- One of two ribs that keep a medicine carton from lifting or rattling in a drone's insulated box.
- Sits between the flat foam underside of the lid (datum) and the top of the carton, 30.2 mm below it when the lid is shut.
- The carton is 136 x 136 mm and weighs 0.7 kg. The ribs stand across it, 80 mm apart centre to centre, 40 mm either side of its middle.
- It must press lightly each time the lid shuts, without marking the card, and come away with the lid.
- Clean and dry; 120 a year.

The carton should be held by a soft push, not a hard stop, so the rib is foam and slightly too tall: 32 mm for a gap of 30.2 mm. The 1.8 mm of squeeze is about 6% of its height, enough to take up small differences between cartons without making the lid hard to shut.

I die cut it from 10 mm sheet and stand it on edge, so the cut sets the height. At 90 mm long it bears on the middle of the carton and stays off its corners. Two ribs give 1,800 mm² of contact, and 70 mm stays open between them. A solid block would fill the space for more foam and a stiffer push. The rib is glued to the lid's foam along its 90 x 10 mm edge, so it lifts away with the lid.

The part in FreeCAD (millimetres):

```python
"""Lid pad, drawn flat as it is cut. The origin is in the middle of its lower face; its height runs along Y, and the edge at y = 16 meets the lid's foam."""

import FreeCAD as App
import Part
from FreeCAD import Vector

CAP_OUT = 32
SKID_Z = CAP_OUT / 2
BAR_T = 1.6
BAR_LUG = (33, -7, 4)
BAR_Z = SKID_Z + BAR_LUG[2]
RUBBER_MOUNT = (12, 12)
BOX_WALL = 1
TIE_BAR_T = 1.9
GUIDE_Z = BAR_Z + BAR_T + RUBBER_MOUNT[1] + TIE_BAR_T
GUIDE_H = 10
GROOVE_W = 2.4
RUNNER_T = 1.52
RUNNER_Z = GUIDE_Z + (GUIDE_H - GROOVE_W) / 2
TUB_Z = RUNNER_Z + RUNNER_T
LID_TOP = 178
FOAM_T = 10
LINER_Z, PLUG_Z = TUB_Z + BOX_WALL + FOAM_T, LID_TOP - BOX_WALL - FOAM_T
MEDICINE = (136, 136, 85)
PAD_L = 90
PAD_H = round(PLUG_Z - LINER_Z - MEDICINE[2] + 2)

corner = 0.5
thick = FOAM_T

sheet = Part.makeBox(PAD_L, PAD_H, thick, Vector(-PAD_L / 2, -PAD_H / 2, 0))
upright = [e for e in sheet.Edges if e.BoundBox.ZLength > thick / 2]

result = sheet.makeFillet(corner, upright)
Part.show(result)
```
